The part joins a gear motor to a drive wheel of a mower and carries the wheel, in wet grass. Measured outward from the motor's face, the motor's 10 mm hexagon ends at 17.5 mm; it must pass up to 9 N m but no side load. Two 6001 bearings (12 × 28 × 8) sit at 23 to 31 and 41 to 49 mm, with a spacer between their inner rings, whose outside is 17.1 mm. A 12 mm lip seal runs at 54.5 to 61.5 mm. The wheel's hub has a 10.1 mm hexagonal bore from 64 to 83 mm and must come off with one M6 screw. The wheel's load, up to 520 N, acts at 70 mm. Inboard of the bearings there is room for 25 mm diameter. 30,000 a year are needed.

Stainless 303 turns well and does not rust under the seal. The 12.01 mm seat runs through both bearings and the seal. A 16 mm shoulder stops the first bearing by its inner ring only, and a circlip in an 11.5 mm groove holds the second.

The wheel's load bends the shaft most at the outer bearing: 520 × 25 / 170 mm³ = 76 MPa. At the groove it is 73 MPa plus the notch effect. Both nominal stresses are well below yield, about 200 MPa.

The inner end is an 18 mm collar with a broached hexagonal socket, 10.3 mm across flats. The 0.3 mm of play lets the motor's hexagon float, so it passes torque only. A 10.5 mm pilot hole leaves just the corners to broach.

The outer end is milled to a 10 mm hexagon and tapped M6, 14 mm deep. It ends at 83.2 mm, so the screw's washer clamps on steel and not on the hub.

The part in FreeCAD (millimetres):

```python
"""Wheel shaft."""

import math
import FreeCAD as App
import Part
from FreeCAD import Vector

MOTOR_X = 136
BEARING_X = (159, 177)
BEARING_W = 8
HEX_X = 200
HEX_AF = 10
SHAFT_END = 219.2


def turned(corners):
    """A body of revolution about z, from corners (r, z)."""
    points = [Vector(r, 0, z) for r, z in corners]
    face = Part.Face(Part.makePolygon(points + points[:1]))
    return face.revolve(Vector(0, 0, 0), Vector(0, 0, 1), 360)


def hex_prism(af, z, length):
    """A hexagonal prism along z, af across flats, with a corner on +x."""
    r = af / 2 / math.cos(math.pi / 6)
    points = [Vector(r * math.cos(k * math.pi / 3), r * math.sin(k * math.pi / 3), z) for k in range(6)]
    return Part.Face(Part.makePolygon(points + points[:1])).extrude(Vector(0, 0, length))


SHAFT_L, SHAFT_COLLAR, SHAFT_HEX = (x - MOTOR_X for x in (SHAFT_END, BEARING_X[0], HEX_X))
SHAFT_R = 6.005  # 12 k6, for bearings 6001
SHAFT = [(5, SHAFT_L), (5.8, SHAFT_L - 0.8), (5.8, SHAFT_HEX), (SHAFT_R, SHAFT_HEX - 1.2), (SHAFT_R, SHAFT_COLLAR), (8, SHAFT_COLLAR), (8, SHAFT_COLLAR - 1), (9, SHAFT_COLLAR - 1), (9, 5.5), (8.5, 5)]  # outside, from the wheel's end
SHAFT_GROOVE = (11.5, BEARING_X[1] + BEARING_W - MOTOR_X, 1.1)  # for circlip DIN 471 12 x 1: diameter, z, width
SHAFT_SOCKET, SHAFT_TAP = (10.5, 20), (14, 18)  # the socket's pilot hole: diameter, end; M6: depth of thread and hole
SOCKET_HEX = (HEX_AF + 0.3, 18.5)


def groove_ring(d, z, width):
    return turned([(d / 2, z), (d / 2 + 2, z), (d / 2 + 2, z + width), (d / 2, z + width)])


(bore, floor), (thread, hole) = SHAFT_SOCKET, SHAFT_TAP
shaft = turned([*SHAFT, (bore / 2 + 0.9, 5), (bore / 2, 5.9), (bore / 2, floor), (0, floor + 0.18 * bore), (0, SHAFT_L - hole - 0.9), (2.5, SHAFT_L - hole), (2.5, SHAFT_L - thread), (3, SHAFT_L - thread), (3, SHAFT_L)][::-1])
shaft = shaft.cut(groove_ring(*SHAFT_GROOVE))

hex_length = SHAFT_L - SHAFT_HEX
around_hex = Part.makeCylinder(8, hex_length, Vector(0, 0, SHAFT_HEX)).cut(hex_prism(HEX_AF, SHAFT_HEX, hex_length))
shaft = shaft.cut(around_hex)

shaft = shaft.cut(hex_prism(SOCKET_HEX[0], 0, SOCKET_HEX[1]))

result = shaft.removeSplitter()
Part.show(result)
```
